The turning end of a robot joint: it takes torque from the gear and hands it to the next link. Heights are from the parting plane with that link, toward the gear.

- Gear: face at 16, Ø110 outside, Ø82.4 bore to centre in; sixteen M5 × 30 on Ø100, first at 0°, whose threads start at height 30.
- Link: Ø112.4 pilot with O-ring, 3.7 high; 24 V-pockets out to Ø129, flanks at 30° to the plane, the wide one at 0°; 3 mm key at radius 52.8, 11.25°, up to 8.2. A split clamp with 30° flanks, bore Ø124.8, pulls on a Ø129 lip.
- Seal: Ø123 lip, between 7.2 and 14.2; rubs at 20 rpm.
- On the axis: wire tube with a Ø15.01 end; 18 × 2.5 grommet at the link end; 21 mm felt ring at the gear.
- Hardest stop 709 N m.

Volume: 8,000 a year.

One piece has to be tooth ring, clamp lip, seal track and gear mount. In a stop the teeth share 709 / 0.0628 = 11.3 kN, about 470 N each, on top of the clamp's pull on a narrow lip. I use 7075-T6 for that, turned, with the teeth milled. Hard anodising gives the rubber seal a hard track.

The neck behind the lip runs straight on at Ø123 as the seal's track, so no separate sleeve is needed. Its root is rounded to 1.5 mm.

The web is 11.8 mm thick. The screw heads sink 5 mm into it, flush with the recess floor, and 6.8 mm stays under them. A 30 mm screw then has 9.2 mm in the gear's threads.

A Ø82.36 spigot, 1.5 mm high, centres the gear and holds the felt ring. The wire tube presses into Ø14.96. A 20° cone at the mouth of the recess leads the link's O-ring in.

The model, in FreeCAD:

```python
"""Large output flange. The parting plane with the link lies at z = -88, and the gear is toward +z."""

import math
import FreeCAD as App
import Part
from FreeCAD import Vector

SLIP = 0.02
PRESS = 0.02
LEAD_IN = 0.5
CLEARANCE = {3: 3.4, 4: 4.5, 5: 5.5, 6: 6.6}
CAP_HEAD = {3: (5.5, 2.5), 4: (7, 3), 5: (8.5, 4), 6: (10, 5), 8: (13, 6)}  # ISO 4762: head, key
FLANK = 30
LIP_INSET, LIP_HEIGHT, LIP_DEPTH, NECK_ROOT = 11, 2.5, 3, 1.5
PILOT_WALL = 7
RECESS = 4.2
RECESS_CORNER = 1
KEY_DOWEL, KEY_HOLE = (3, 10, 5.5, 11.25), (3.3, 4.5)  # diameter, length, depth pressed in, angle; its hole in the toothed half
PILOT_RAMP = (1.7, 20)  # the cone that leads the O-ring in: height of its end, angle
TOOTH_ROOT = 0.9
TOOTH_TIP = -0.7
TOOTH_FLAT = 4
KEY_TOOTH_FLAT = 6
TUBE_BEARING = (7.5, 8.95, 12, 5)  # 6802
FELT = (10.5, 3.5)
GROMMET = (9, 2.5)

radius = 75.5
out = 88  # axes' crossing to the middle of the output's flat ring
teeth = 24
neck_wall = 5.2  # of the toothed half of a clamp connection
flange_height = 16  # middle of the flat ring to the gear's face
seal = (61.5, 7)  # lip radius, width
spline = (41, 55, 14)  # circular spline: pitch radius, outside, width
screw = 5
output_screws = (50, 16, 30)  # circle, count, length

gear_face = -out + flange_height
web = -out + RECESS
screw_seat = -out + RECESS + screw
counterbore = CAP_HEAD[screw][0] + 0.5
lip = radius - LIP_INSET
neck = lip - LIP_DEPTH
pilot = neck - neck_wall
GEAR_PILOT = 1.5


class Round(float):
    """A corner radius in a turned section; a plain number there is a chamfer."""


def tan(angle):
    return math.tan(math.radians(angle))


def polar(radius, angle, z=0):
    return Vector(radius * math.cos(math.radians(angle)), radius * math.sin(math.radians(angle)), z)


def circle_of(radius, count, z=0, start=0):
    return [polar(radius, start + 360 * k / count, z) for k in range(count)]


def lifted(corners, rise):
    return [(r, z + rise, *edge) for r, z, *edge in corners]


def half_section(corners):
    """The face of a turned piece through (radius, height) corners, each with its chamfer or Round."""
    points = [Vector(corner[0], 0, corner[1]) for corner in corners]
    bends = []
    for k, (point, corner) in enumerate(zip(points, corners)):
        if len(corner) < 3:
            bends.append((point, point, None))
            continue
        size = float(corner[2])
        back = (points[k - 1] - point).normalize()
        ahead = (points[(k + 1) % len(points)] - point).normalize()
        if isinstance(corner[2], Round):
            half = back.getAngle(ahead) / 2
            setback = size / math.tan(half)
            first, last = point + back * setback, point + ahead * setback
            middle = point + (back + ahead).normalize() * (size / math.sin(half) - size)
            bends.append((first, last, Part.Arc(first, middle, last).toShape()))
        else:
            first, last = point + back * size, point + ahead * size
            bends.append((first, last, Part.LineSegment(first, last).toShape()))
    edges = []
    for k, (first, last, bend) in enumerate(bends):
        edges.append(Part.LineSegment(bends[k - 1][1], first).toShape())
        if bend:
            edges.append(bend)
    return Part.Face(Part.Wire(edges))


def plain_hole(diameter, depth, top):
    return Part.makeCylinder(diameter / 2, depth, top, Vector(0, 0, -1))


def key_at(z):
    """The dowel that holds a wrongly turned half 4 mm off, so that the clamp does not go on."""
    return polar(pilot - PILOT_WALL / 2, KEY_DOWEL[3], z)


def toothed_rim():
    """Corners of the toothed half of a clamp connection, from the floor of its recess round to its lip."""
    end, angle = PILOT_RAMP
    return [(pilot, RECESS, Round(RECESS_CORNER)), (pilot, end), (pilot + (end - TOOTH_TIP) * tan(angle), TOOTH_TIP), (lip, TOOTH_TIP), (lip, LIP_HEIGHT)]


def vee_ring(tip, play, start):
    """V-shaped ridges round a flange, pointing down to the height tip; the first is wider and clocks the connection."""
    ridges = []
    for k in range(teeth):
        flat = (TOOTH_FLAT if k else KEY_TOOTH_FLAT) + play
        top = TOOTH_ROOT + 0.2
        low, high = (flat / 2 + (z - TOOTH_TIP) / tan(FLANK) for z in (tip, top))
        profile = Part.makePolygon([Vector(start, -low, tip), Vector(start, low, tip), Vector(start, high, top),
                                    Vector(start, -high, top), Vector(start, -low, tip)])
        ridge = Part.Face(profile).extrude(Vector(lip + 1 - start, 0, 0))
        ridges.append(ridge.rotated(Vector(0, 0, 0), Vector(0, 0, 1), 360 * k / teeth))
    return ridges


def tooth_gaps():
    low = TOOTH_TIP - 0.2
    height = TOOTH_ROOT - low
    ring = Part.makeCylinder(lip + 0.5, height, Vector(0, 0, low))
    ring = ring.cut(Part.makeCylinder(pilot - 0.5, height, Vector(0, 0, low)))
    return ring.cut(vee_ring(TOOTH_TIP - 0.3, 0, pilot - 2))


def output_flange_section():
    tube = TUBE_BEARING[0]
    rim = lifted([*toothed_rim(), (neck, LIP_HEIGHT + LIP_DEPTH * tan(FLANK), Round(NECK_ROOT))], -out)  # the neck runs on as the seal's track
    gear_spigot = spline[0] + 0.2 - SLIP
    return [(GROMMET[0], web, 0.3), *rim, (seal[0], gear_face, LEAD_IN), (gear_spigot, gear_face), (gear_spigot, gear_face + GEAR_PILOT, LEAD_IN),
            (FELT[0], gear_face + GEAR_PILOT), (FELT[0], gear_face), (tube - PRESS, gear_face, 0.2), (tube - PRESS, web + GROMMET[1]), (GROMMET[0], web + GROMMET[1])]


flange = half_section(output_flange_section()).revolve(Vector(0, 0, 0), Vector(0, 0, 1), 360)
flange = flange.cut(tooth_gaps().translated(Vector(0, 0, -out)))

holes = [Part.makeCylinder(KEY_HOLE[0] / 2, KEY_HOLE[1], key_at(web))]
for point in circle_of(*output_screws[:2], gear_face):
    holes.append(plain_hole(CLEARANCE[screw], gear_face - web, point))
flange = flange.cut(holes)
flange = flange.cut([plain_hole(counterbore, screw_seat + out, point) for point in circle_of(*output_screws[:2], screw_seat)])

result = flange.removeSplitter()
Part.show(result)
```
